This elastic stop sits on the inner face of an air cylinder's rear cover and catches the returning piston group. Measure from the cover's inner face.

- Cover seat: a 3.0 mm hole, 1.5 deep, widened to 3.7 mm between 0.7 and 1.5. The part must go in by hand pressure and stay in, even with air trapped behind it.
- Striking part: a flat metal face 4.9 mm in diameter with a 2.7 mm thread mouth at its centre.
- Surrounding bore: 6.4 mm. A 1 mm air hole enters it 0.8 mm in front of the cover, and its air must reach the piston at the start of each stroke.
- Blow: 0.01 J with 15 N of air thrust, or 0.008 J with 7 N of load weight added to that thrust.
- 0 to 50 °C, lithium grease, 5,000 pieces yearly.

A soft moulding can be cushion and fastener in one, so the part is a urethane head on a barbed stem, without adhesive or screw. The barb is 3.6 mm across, squeezes through the 3.0 mm hole and opens in the undercut. It is soft enough to strip from the mould's cavity.

The head is 5.0 mm in diameter and 1.8 mm thick. It leaves a 0.7 mm ring in the 6.4 mm bore, through which the air hole feeds. A slot 0.8 wide and 0.2 deep lets that air under the striking face.

A 2.9 mm dimple, 0.5 deep, keeps the 2.7 mm thread mouth off the urethane at rest, when up to 22 N sinks the face by 0.15 mm. The ring that remains bears on 10.7 mm². With E taken as 25 MPa, it stops the load in about 0.5 mm with some 75 N, an estimate to be tested. That uses up the dimple's depth, so in a full blow the thread mouth can touch the urethane; the test must also show whether it cuts in.

The part in CadQuery (millimetres):

```python
"""Rear bumper. A ring-faced head on a barbed stem.

x = 0 is the striking face. The cover's inner face is at x = PAD_T, and the stem runs on into it toward +x.
"""

import cadquery as cq

LEAD_IN = 0.3
VENT_W, VENT_DEPTH = 0.8, 0.2  # lets air under the striking face at the start of the stroke
PAD_D, PAD_T = 5.0, 1.8  # the rear bumper's head, wholly in front of the cover
DIMPLE_D, DIMPLE_DEPTH = 2.9, 0.5  # keeps the striking part's thread mouth off the urethane at rest
PAD_SEAT_D, PAD_SEAT_L = 3.0, 1.5
PAD_STEM_D = PAD_SEAT_D + 0.1
BARB_D, BARB_L = 3.6, 0.7  # air behind the rear bumper can't blow it out


def revolved(*corners):
    """A round piece about the x axis, from the corners of half its section as (x, diameter)."""
    return (
        cq.Workplane("XY")
        .polyline([(x, d / 2) for x, d in corners])
        .close()
        .revolve(360, (0, 0), (1, 0))
    )


end = PAD_T + PAD_SEAT_L
pad = revolved(
    (DIMPLE_DEPTH, 0), (DIMPLE_DEPTH, DIMPLE_D), (0, DIMPLE_D), (0, PAD_D), (PAD_T, PAD_D), (PAD_T, PAD_STEM_D),
    (end - BARB_L, PAD_STEM_D), (end - BARB_L, BARB_D), (end - LEAD_IN, BARB_D), (end, BARB_D - 2 * LEAD_IN), (end, 0))
vent = cq.Workplane("YZ").rect(VENT_W, 2 * PAD_D).extrude(VENT_DEPTH)

result = pad.cut(vent)
```
